This carrier links the two planetary stages in a knee drive: it holds the first stage's four planets and turns the second stage's sun. Five a year.

Heights run along its axis from its inner end:
- 0 to 5 mm: the bore of a 10 x 19 x 5 bearing, in which it must slide.
- 5 to 15.5 mm: the sun, bore 10 mm, with a 3 x 3 x 8 key centred at 10 mm.
- 24.4 mm: the first face of the planets' bearings. Their inner rings are 6.3 mm across, their flanges 10.2. Round each inner ring, out to 7.8 mm across, a shield is sunk 0.3 mm into the bearing, at 24.7 mm.
- Four planet pins on a 15.5 mm radius: 5 mm shoulder, 8 mm long, then 4 mm of M4 thread. Planet and bearings take 6.2 mm of the shoulder, plus 0.1 of play.
- 19.9 to 23.9 mm: a 5 x 10 x 4 bearing that pilots the input shaft.

The next stage's pin heads pass below, up to 18.2 mm. The case bore is 70 mm. Peak torque is 6.35 N m, both ways.

A disc on a stub does it, turned from one bar of 42CrMo4 so that journal, sun seat and pilot bore share an axis. The 10 mm stub sees 16 x 6,350 / (π x 10³) = 32 MPa of shear, more at the keyseat, which steel bears easily.

The journal is 9.99 mm, to slide in its bearing. Above it the stub grows to 10.01 mm and grips the sun, which stops against a 16 mm collar.

The disc is 42 mm across and starts at 18.7 mm, 0.5 mm clear of the pin heads below. Each pin has an M4 thread and, above it, a reamed 5.01 mm pilot 1.7 mm deep, so the shoulder and not the thread places the planet. Around each pin a 6.8 mm land stands 0.5 mm high and touches only the bearing's inner ring; its rim reaches 0.25 mm under the shield, which lies 0.3 mm higher.

The pilot bearing's seat is 9.988 mm, with a relief behind it that keeps the inner ring free. Four 10 mm holes between the pins save weight.

The part in CadQuery (millimetres):

```python
"""First carrier."""

from math import hypot
import cadquery as cq

LEAD_IN = 0.3
CARRIER_BEARING = (10, 19, 5)  # 6800
PILOT_BEARING = (5, 10, 4)  # MR105
FIRST_BEARING, FIRST_FLANGE = (5, 9, 3), (10.2, 0.6)  # MF95
SEAT_GRIP = 0.012  # N6; a steel seat closes a small bearing's usual clearance, so those in the planets and the first carrier have the wide one, MC5
SLIDE = 0.01
PLANETS = 4
FIRST_M = 0.5
FIRST_SUN = 24
FIRST_PLANET = 38
FIRST_W = 5
FIRST_ORBIT = FIRST_M * (FIRST_SUN + FIRST_PLANET) / 2
Z_FIRST = 54.5
PIN_LAND_H = 0.5
FIRST_LAND_D = 6.8
PLANET_FLOAT = 0.1
FIRST_PIN = (4, 4, 7.5, 1.5)
FIRST_GRIP = 8
FIRST_STACK = FIRST_W + 2 * FIRST_FLANGE[1]
FIRST_PILOT = FIRST_GRIP - FIRST_STACK - PLANET_FLOAT
SECOND_SUN_W = 9
SECOND_HUB_H = 1.5
KEY_DEPTH = {2: (1.2, 1), 3: (1.8, 1.4)}  # DIN 6885: in the shaft, in the hub
CARRIER_KEY = (3, 8)
BEARING_RELIEF = 0.7
Z_CARRIER_BEARING = 29.5
FIRST_CARRIER_D, FIRST_CARRIER_T, FIRST_COLLAR_D, PILOT_RELIEF_D = 42, FIRST_PILOT + FIRST_PIN[1], 16, 8.5
FIRST_CARRIER_H = Z_FIRST - FIRST_FLANGE[1] - Z_CARRIER_BEARING
CARRIER_HOLE_R, CARRIER_HOLE_D = 14, 10
FIRST_STUB, SUN_GRIP = CARRIER_BEARING[2] + SECOND_HUB_H + SECOND_SUN_W, 0.01


def corners(profile):
    """The (r, z) corners of a turned profile; a third number chamfers that corner."""
    points = []
    for k, (r, z, *edge) in enumerate(profile):
        for r2, z2, *_ in (profile[k - 1], profile[(k + 1) % len(profile)]) if edge else ():
            share = edge[0] / hypot(r2 - r, z2 - z)
            points.append((r + (r2 - r) * share, z + (z2 - z) * share))
        if not edge:
            points.append((r, z))
    return points


def keyseat(shaft_d, key, z):
    """DIN 6885 seat on the +x side of a shaft, centred at z."""
    return (
        cq.Workplane("YZ", origin=(shaft_d / 2 - KEY_DEPTH[key[0]][0], 0, z))
        .slot2D(key[1], key[0], 90)
        .extrude(key[0])
    )


def first_carrier_profile(top):
    seat = FIRST_CARRIER_H - PIN_LAND_H - PILOT_BEARING[2]
    back, bore = FIRST_CARRIER_H - FIRST_CARRIER_T, PILOT_BEARING[1] - SEAT_GRIP
    journal, stub = CARRIER_BEARING[0] - SLIDE, CARRIER_BEARING[0] + SUN_GRIP
    return [(0, 0), (journal / 2, 0, 0.5), (journal / 2, CARRIER_BEARING[2]), (stub / 2, CARRIER_BEARING[2] + 1), (stub / 2, FIRST_STUB),
            (FIRST_COLLAR_D / 2, FIRST_STUB, LEAD_IN), (FIRST_COLLAR_D / 2, back),
            (FIRST_CARRIER_D / 2, back, LEAD_IN), (FIRST_CARRIER_D / 2, top), (bore / 2, top, LEAD_IN + top - FIRST_CARRIER_H + PIN_LAND_H),
            (bore / 2, seat), (PILOT_RELIEF_D / 2, seat), (PILOT_RELIEF_D / 2, seat - BEARING_RELIEF), (0, seat - BEARING_RELIEF)]


CARRIER_KEY_Z = FIRST_STUB - SECOND_SUN_W / 2 - 1

face = FIRST_CARRIER_H - PIN_LAND_H
carrier = (
    cq.Workplane("XZ")
    .polyline(corners(first_carrier_profile(face)))
    .close()
    .revolve(360, (0, 0, 0), (0, 1, 0))
    .copyWorkplane(cq.Workplane("XY", origin=(0, 0, face)))
    .polarArray(FIRST_ORBIT, 0, 360, PLANETS)
    .circle(FIRST_LAND_D / 2)
    .extrude(PIN_LAND_H)
    .copyWorkplane(cq.Workplane("XY", origin=(0, 0, FIRST_CARRIER_H)))
    .polarArray(FIRST_ORBIT, 0, 360, PLANETS)
    .cboreHole(FIRST_PIN[0], FIRST_BEARING[0] + SLIDE, FIRST_PILOT)
    .copyWorkplane(cq.Workplane("XY", origin=(0, 0, FIRST_CARRIER_H)))
    .polarArray(CARRIER_HOLE_R, 180 / PLANETS, 360, PLANETS)
    .hole(CARRIER_HOLE_D, FIRST_CARRIER_H - FIRST_STUB)
    .cut(keyseat(CARRIER_BEARING[0], CARRIER_KEY, CARRIER_KEY_Z))
)

result = carrier
```
